We need 3,200 fixed axles a year, eight for each tracked mower. The axle holds one road wheel between the two cheeks of a folded steel beam.

The cheeks' inner faces are 66.6 mm either side of the wheel's middle, and each has an 11 mm hole for a bolt from outside. The wheel turns on two ball bearings, 20 × 47 × 14 mm, whose outer faces lie at ±62.6 mm. Their outer rings are pressed into the hub. The inner rings must be free to slide outward a little, because loose spacers between them and the cheeks carry the side load. The hub's bore between the bearings is 41.3 mm.

Worst load: 4 kN radially, shared by the two bearings. Expect water and mud.

The axle stands still, so it is a plain turned bar with a tapped hole in each end. Free-cutting steel suits the turning and tapping, and nothing is welded to it.

It is 133.2 mm long and fills the space between the cheeks, so the M10 end bolts clamp it without pulling the beam in. The thread is 22 mm deep.

The journals are 19.985 mm, which lets the inner rings slide on by hand. The 25.4 mm middle ends at ±47.9 mm, 0.7 mm short of the rings, so side load goes out through the spacers and not into a shoulder.

Each end carries 2 kN, 11 mm inside the cheek: 22 N m on a 20 mm journal with a 10 mm hole, or 30 MPa. The axle is zinc-plated, with journals and threads masked. That leaves the journals bare, so they must be greased before the bearings go on: in water and mud, rust would otherwise hold the inner rings fast.

The part in build123d (millimetres):

```python
"""Wheel axle."""

from math import radians, sin, tan
from build123d import *

GA10 = 3.42
PITCH = {3: 0.5, 4: 0.7, 5: 0.8, 6: 1, 8: 1.25, 10: 1.5, 12: 1.75, 16: 2}
B6204 = (20, 47, 14)
AXLE_SLIDE, AXLE_FLOAT = 0.015, 0.7  # a standing inner ring slides on its axle (g6), and clears the shoulder
HUB_GAP = 4
AXLE_D = 25.4
AXLE_TAP = 22
BEAM_W = 140
BEAM_IN = BEAM_W / 2 - GA10
HUB_HALF = BEAM_IN - HUB_GAP


def outline(points):
    """A face in XY through (x, y) or (x, y, corner radius)."""
    corners = []
    for k, p in enumerate(points):
        a, b, c = (Vector(*q[:2]) for q in (points[k - 1], p, points[(k + 1) % len(points)]))
        if len(p) < 3:
            corners.append([b])
            continue
        u, v = (a - b).normalized(), (c - b).normalized()
        half = radians(u.get_angle(v)) / 2
        corners.append([b + u * (p[2] / tan(half)), b + (u + v).normalized() * (p[2] / sin(half) - p[2]), b + v * (p[2] / tan(half))])
    edges = []
    for here, after in zip(corners, corners[1:] + corners[:1]):
        if len(here) == 3:
            edges.append(Edge.make_three_point_arc(*here))
        if (after[0] - here[-1]).length > 1e-6:
            edges.append(Edge.make_line(here[-1], after[0]))
    face = Face(Wire(edges))
    return face if face.normal_at().Z > 0 else -face


def turned(profile):
    """The half section (radius, z) of a round piece."""
    return Plane.XZ * outline(profile)


def both_ends(half):
    """A profile that is the same on both sides of z = 0."""
    return half + [(p[0], -p[1], *p[2:]) for p in half[::-1]]


def journal(shoulder, end, d, body):
    """From the end of a shaft back over its shoulder."""
    return [(d / 2 - 1, end), (d / 2, end - 1), (d / 2, shoulder), (body / 2 - 0.5, shoulder), (body / 2, shoulder - 0.5)]


WHEEL_AXLE = journal(HUB_HALF - B6204[2] - AXLE_FLOAT, BEAM_IN, B6204[0] - AXLE_SLIDE, AXLE_D)


def tapped_end(end, d, depth):
    """The profile of a tapped hole in a shaft's end, from the point of its drill outward."""
    core, deep = (d - PITCH[d]) / 2, end - depth - 3 * PITCH[d]
    return [(0, deep - 0.6 * core), (core, deep), (core, end - depth), (d / 2, end - depth), (d / 2, end)]


profile = WHEEL_AXLE
d = 10
depth = AXLE_TAP

with BuildPart() as shaft:
    revolve(turned(both_ends(tapped_end(profile[0][1], d, depth) + profile)))

result = shaft.part
```
